A drone's landing leg folds up under its arm. This is the piece at the leg's top. Origin on the arm's axis, x outward, z up.

- Above: a saddle, 22 mm wide, with a flat underside at z -32 from x -7 to 10.5. Its ear, 9.8 mm wide with 5.5 mm radius, holds an M4 bolt across the arm at x -13, z -32.
- Below: a 10 mm leg tube on x 0, its top at z -46.
- A sprung catch, 8 mm wide, hooks into the saddle. It turns on 4 mm pins at x 6, z -40; its spring, 5.5 mm across, pushes along x at z -52.

Landing puts 83 N up the leg. A 20 N inward push at the foot, 220 mm below the bolt, loads the catch with 210 N. The leg swings 92° inward. It sees mud and rain; 400 a year.

Landing load should bypass the bolt, so the top is a flat face at z -32 that butts on the saddle. The bolt then stays out of the landing load.

I mill it from 7075, because several walls get thin. The front part is 22 mm wide, to match the saddle and support the catch's pins on both sides. Round the back of the tube it narrows to 13 mm, which leaves about 1.5 mm of wall round a 10.1 mm bore. The tube is bonded in over 15 mm.

A 10.2 mm fork takes the 9.8 mm ear, with 5.9 mm cheeks either side. Its mouth is flared, so that the ear and its washers slide in.

The catch lies in an 8.4 mm slot. The slot's floor is at x 7.75 beside the tube and deeper, at x 1.5, above it, where there is room for the catch's pivot boss. The deep part's two lower corners, at z -45, have a 1 mm radius, because no cutter leaves them square when it mills the slot from the front. A 2 mm cutter makes them, and the boss clears them. A 6 mm seat, 1.8 mm deep, keeps the spring in place.

The part in build123d (millimetres):

```python
"""Leg knuckle. Its top butts on the saddle and takes the landing load."""

import math
from build123d import *

LEAD_IN = 0.5
SADDLE_WIDTH = 22
SHOULDER_Z = -32
LEG_PIVOT_X, LEG_PIVOT_D, LEG_EAR_R, LEG_PLAY = -13, 4.1, 5.5, 0.2
FORK_WIDTH = 10.2
FORK_LEAD_IN = 1
KNUCKLE_TO, KNUCKLE_BOTTOM, KNUCKLE_CORE, CHEEK_X = 10, -61, 13, -1
CATCH_X = 6
CATCH_Z = -40
CATCH_WIDTH = 8
CATCH_FLOOR = 7.75
BOSS_FLOOR = 1.5
BOSS_END = -45
BOSS_CORNER = 1  # left by a 2 mm cutter from the front
STUD_D = 4
SPRING_Z = -52
SPRING_D = 5.5
SPRING_SEATS = (1.8, 2)
LEG_D = 10
LEG_TOP = -46
ON_BASE = (Align.CENTER, Align.CENTER, Align.MIN)


def peg(places, along, d, length, mode=Mode.ADD):
    """A round boss from each place, along a direction."""
    with Locations(*[Plane(origin=place, z_dir=along) for place in places]):
        Cylinder(d / 2, length, align=ON_BASE, mode=mode)


def drill(places, along, d, depth):
    peg(places, along, d, depth, Mode.SUBTRACT)


def spin(points, mode=Mode.ADD, plane=Plane.XY):
    """Revolves (radius, height) points about the plane's normal."""
    with BuildSketch(Plane(plane.origin, x_dir=plane.x_dir, z_dir=-plane.y_dir)) as section:
        Polygon(*points, align=None)
    revolve(section.sketch, Axis(plane.origin, plane.z_dir), mode=mode)


def block(xs, ys, zs, mode=Mode.ADD):
    with Locations((sum(xs) / 2, sum(ys) / 2, sum(zs) / 2)):
        Box(abs(xs[1] - xs[0]), abs(ys[1] - ys[0]), abs(zs[1] - zs[0]), mode=mode)


def polygon(*points, mode=Mode.ADD):
    """A polygon in the sketch, whichever way round its points are listed."""
    area = sum(a[0] * b[1] - a[1] * b[0] for a, b in zip(points, points[1:] + points[:1]))
    Polygon(*(points if area > 0 else points[::-1]), align=None, mode=mode)


LEG_PIVOT = (LEG_PIVOT_X, SHOULDER_Z)
EAR_ROOM_X = LEG_PIVOT_X + LEG_EAR_R + LEG_PLAY

half, slot, heel = SADDLE_WIDTH / 2, CATCH_WIDTH / 2 + LEG_PLAY, (LEG_PIVOT_X, SHOULDER_Z - LEG_EAR_R)
with BuildPart() as knuckle:
    for width, back in ((SADDLE_WIDTH, CHEEK_X), (KNUCKLE_CORE, -KNUCKLE_CORE / 2)):
        waist = (back, heel[1] - back + LEG_PIVOT_X)
        with BuildSketch(Plane.XZ):
            with BuildLine():
                Polyline(waist, (back, KNUCKLE_BOTTOM), (KNUCKLE_TO, KNUCKLE_BOTTOM), (KNUCKLE_TO, SHOULDER_Z), LEG_PIVOT, heel)
                TangentArc(waist, heel, tangent=(0, 1))
            make_face()
            with Locations(LEG_PIVOT):
                Circle(LEG_EAR_R)
        extrude(amount=width / 2, both=True)
    block((2 * LEG_PIVOT_X, EAR_ROOM_X), (-FORK_WIDTH / 2, FORK_WIDTH / 2), (KNUCKLE_BOTTOM, 0), Mode.SUBTRACT)
    with BuildSketch(Plane.YZ.offset(2 * LEG_PIVOT_X)):
        crown = SHOULDER_Z + LEG_EAR_R
        mouth = [(FORK_WIDTH / 2 + FORK_LEAD_IN, crown), (FORK_WIDTH / 2, crown - FORK_LEAD_IN / math.tan(math.radians(30)))]
        polygon(*mouth, *[(-y, z) for y, z in mouth[::-1]])
    extrude(amount=-2 * LEG_PIVOT_X, mode=Mode.SUBTRACT)
    block((CATCH_FLOOR, KNUCKLE_TO), (-slot, slot), (KNUCKLE_BOTTOM, 0), Mode.SUBTRACT)
    with BuildSketch(Plane.YZ.offset(BOSS_FLOOR)) as boss_room:
        polygon((-slot, BOSS_END), (slot, BOSS_END), (slot, 0), (-slot, 0))
        fillet(boss_room.vertices().group_by(Axis.Y)[0], BOSS_CORNER)
    extrude(amount=KNUCKLE_TO - BOSS_FLOOR, mode=Mode.SUBTRACT)
    spin([(0, KNUCKLE_BOTTOM), (LEG_D / 2 + LEAD_IN, KNUCKLE_BOTTOM), (LEG_D / 2 + 0.05, KNUCKLE_BOTTOM + LEAD_IN), (LEG_D / 2 + 0.05, LEG_TOP), (0, LEG_TOP)], Mode.SUBTRACT)
    drill([(LEG_PIVOT_X, -half, SHOULDER_Z)], (0, 1, 0), LEG_PIVOT_D, SADDLE_WIDTH)
    drill([(CATCH_X, -half, CATCH_Z)], (0, 1, 0), STUD_D, SADDLE_WIDTH)
    drill([(CATCH_FLOOR, 0, SPRING_Z)], (-1, 0, 0), SPRING_D + 0.5, SPRING_SEATS[0])

result = knuckle.part
```
